Dust must stay out of, and grease inside, the main bearing of a robot's levelling crank, and this piece closes the open end of its hub. The hub's face is 128 mm across, with a 95 mm bearing bore and four M5 threads on 112 mm. The shaft's end, with a locknut of 75 mm diameter, stops 5 mm below that face and turns against the hub. The nut sets the bearing, so no load comes on this piece beyond knocks; it must come off for the bearing to be adjusted.

With no load to carry, mild steel S235 is enough, and a lathe gives the round form from bar. The cap is 126 mm across, just inside the hub's edge, and 8 mm thick to stand knocks.

A ring on its underside enters the bearing bore by 3 mm with 0.2 mm of play and centres it. The ring is about 4 mm wide, so it stays outside the nut. Inside it the cap is hollowed by 1 mm, which leaves 6 mm over the shaft's end.

Four M5 screws hold it. Their heads are counterbored 5 mm deep and lie flush, so nothing catches a sleeve or a cable, and the outer edge is chamfered by 1.5 mm.

The model, in CadQuery:

```python
"""Hub cap."""

import cadquery as cq

CLEAR = {3: 3.4, 4: 4.5, 5: 5.5, 6: 6.6, 8: 9, 10: 11, 12: 13.5, 16: 17.5}
SINK = {5: 10, 6: 11, 8: 15, 10: 18, 12: 20, 16: 26}
CRANK_BEARING = (60, 95, 23)
HUB_CAP = 126
HUB_CAP_CIRCLE = 112
CAP_T = 8


def cap_section(outside, pilot):
    """Half section (r, z) of the cap, with its outer corners chamfered."""
    r = outside / 2
    inner, outer = pilot / 2 - 4, pilot / 2 - 0.1
    return [
        (0, 1),
        (inner, 1),
        (inner, -2.5),
        (inner + 0.5, -3),
        (outer - 0.5, -3),
        (outer, -2.5),
        (outer, 0),
        (r - 0.5, 0),
        (r, 0.5),
        (r, CAP_T - 1.5),
        (r - 1.5, CAP_T),
        (0, CAP_T),
    ]


section = cap_section(HUB_CAP, CRANK_BEARING[1])

result = (
    cq.Workplane("XZ")
    .polyline(section)
    .close()
    .revolve(360, (0, 0), (0, 1))
    # Counterbored screw holes through the flange
    .copyWorkplane(cq.Workplane("XY", origin=(0, 0, CAP_T)))
    .polarArray(HUB_CAP_CIRCLE / 2, 45, 360, 4)
    .cboreHole(CLEAR[5], SINK[5], CAP_T - 3)
)
```
